A model buggy for open days needs a silver, tubular-looking frame that carries its electronics tray (about 0.5 kg) and runs past its turret.

Coordinates: x from the centreline, y behind the front axle, z above the floor.

- Deck posts: tops at z = 109, x = ±36, y = 128 and 196; screws from above.
- Nose post: top at z = 84, x = 0, y = −20; one screw from above.
- Tray posts: undersides at z = 115, x = ±68.5, y = 112 and 176; screws from below. All screws are 2.9 x 13 mm.
- Turret servo: fills x = ±20.3, y = −48 to −28, upward from z = 78; its upright edges are rounded to 1.5 mm.
- Front strut towers: inner faces at x = ±40.2, back to y = 0, up to z = 105.
- Front tyres at full lock come in to x = ±55 at y = 36, at z = 55.
- Load: 30 N upward at the frame's front end, about y = −93.

Quantity: one.

Bent metal tube would need two dozen or so welded joints and lugs for one frame. Printed in PA12 powder and painted silver, it is a single piece with its lugs in place.

The main loop is a 10 mm round bar that runs back from y = −93, passes between servo and towers, and levels out at z = 114. Sills of 8 mm come down behind the front tyres to z = 57, joined to the loop by thinner posts and hoops.

Plain round bars would clear the towers' back edges and the servo's front corners by only 0.3 mm or so, which the scatter of printing and the paint can use up. Each bar therefore has an upright flat 0.5 mm deep at both places, which opens the gaps to about 0.8 mm.

Lugs 5 mm thick reach inward to the deck posts and outward to the tray posts. A strap across the nose takes the fifth screw.

The knock at the front bends the two bars about that screw: 30 x 73 / 2 = 1,100 N mm each. The right bar also has a flat on top there, which leaves about 6 mm of its height and a section modulus near 40 mm³. That gives 27 MPa without counting the strap, against about 45 MPa for the material.

The part in CadQuery (millimetres):

```python
"""Tube frame."""

import cadquery as cq

UP = (0, 0, 1)
DOWN = (0, 0, -1)
SIDES = (1, -1)
CLEAR = 3.2


def pairs(points):
    """Points on the left side, each followed by its twin on the right."""
    return [(s * x, y, z) for x, y, z in points for s in SIDES]


FRAME_D, RAIL_D, FRAME_LUG_T = 10, 8, 5
FRAME_PATH = [(16.7, -93, 74), (48.5, 70, 106), (52, 120, 114), (52, 211, 114)]
RAIL_KNEE = (57, 57, 57)
CROSS_SCREW = (0, -20, 89)
FRAME_SCREWS = pairs([(36, 128, FRAME_PATH[-1][2]), (36, 196, FRAME_PATH[-1][2])])
TRAY_SCREWS = pairs([(68.5, 112, 110), (68.5, 176, 110)])  # from below, just outside the sill


def block(xs, ys, zs):
    size = [abs(b - a) for a, b in (xs, ys, zs)]
    return cq.Workplane(origin=(min(xs), min(ys), min(zs))).box(*size, centered=False)


def holes(points, d, depth, way):
    """Cylinders that run from the points along way."""
    return cq.Workplane().pushPoints(points).cylinder(
        depth, d / 2, direct=cq.Vector(*way), centered=(True, True, False)
    )


def slab(outline, span):
    """A polygon in XY, extruded over a span of z."""
    return cq.Workplane(origin=(0, 0, span[0])).polyline(outline).close().extrude(span[1] - span[0])


def tube(points, d, bend):
    path = cq.Wire.makePolygon(points).fillet(bend)
    start = cq.Plane(origin=points[0], normal=cq.Vector(points[1]) - cq.Vector(points[0]))
    return cq.Workplane(start).circle(d / 2).sweep(path)


def whole(half):
    """An outline from its left half."""
    return [*half, *((-p[0], *p[1:]) for p in reversed(half) if p[0])]


def on_frame(y):
    """The centre of the left main tube at y."""
    a, b = next((a, b) for a, b in zip(FRAME_PATH, FRAME_PATH[1:]) if a[1] <= y <= b[1])
    return tuple(u + (v - u) * (y - a[1]) / (b[1] - a[1]) for u, v in zip(a, b))


side = (
    tube([on_frame(12), RAIL_KNEE, (60, 90, RAIL_KNEE[2]), (60, 203, RAIL_KNEE[2]), on_frame(203)], RAIL_D, 7)  # sill
    .union(tube([on_frame(66), (54, 62, 88), (56.6, 59, 58.5)], RAIL_D - 0.6, 25))  # door post
    .union(tube([on_frame(84), (61, 87, 99), (62, 84, 80), (59.5, 76, 58)], RAIL_D - 1, 9))  # side hoop
)
for d, x in ((7, 30), (6, 24)):
    start = on_frame(52)
    side = side.union(cq.Workplane("YZ", origin=start).circle(d / 2).extrude(x - start[0]))
for x, y, z in FRAME_SCREWS[::2]:
    side = side.union(block((x - 4, FRAME_PATH[-1][0]), (y - 4.5, y + 4.5), (z - FRAME_LUG_T, z)))
for x, y, z in TRAY_SCREWS[::2]:
    side = side.union(block((FRAME_PATH[-1][0], x + 4.5), (y - 6, y + 6), (z, z + FRAME_LUG_T)))

x, y, z = CROSS_SCREW
frame = (
    tube(whole(FRAME_PATH[::-1]), FRAME_D, 8)
    .union(side)
    .union(side.mirror("YZ"))
    .union(slab(whole([on_frame(y - 6)[:2], on_frame(y + 6)[:2]]), (z - FRAME_LUG_T, z - 1)))
    .union(block((-8, 8), (y - 5, y + 5), (z - 1, z)))  # pad under the screw
    .cut(block((-40, -20), (y - 8, y + 5), (z + 1.5, z + 8)))  # flat on the right tube
)
for s in SIDES:  # upright flats, 0.5 mm deep, at the towers' back edges and the servo's front corners
    for mid, out in ((0, 1), (-48, -1)):
        corners = ((mid - 6, 4.58), (mid + 6, 4.58), (mid + 6, 7), (mid - 6, 7))
        frame = frame.cut(slab([(s * (on_frame(v)[0] + out * d), v) for v, d in corners], (75, 100)))
frame = frame.cut(holes(FRAME_SCREWS + [CROSS_SCREW], CLEAR, FRAME_LUG_T, DOWN))
frame = frame.cut(holes(TRAY_SCREWS, CLEAR, FRAME_LUG_T, UP))

result = frame
```
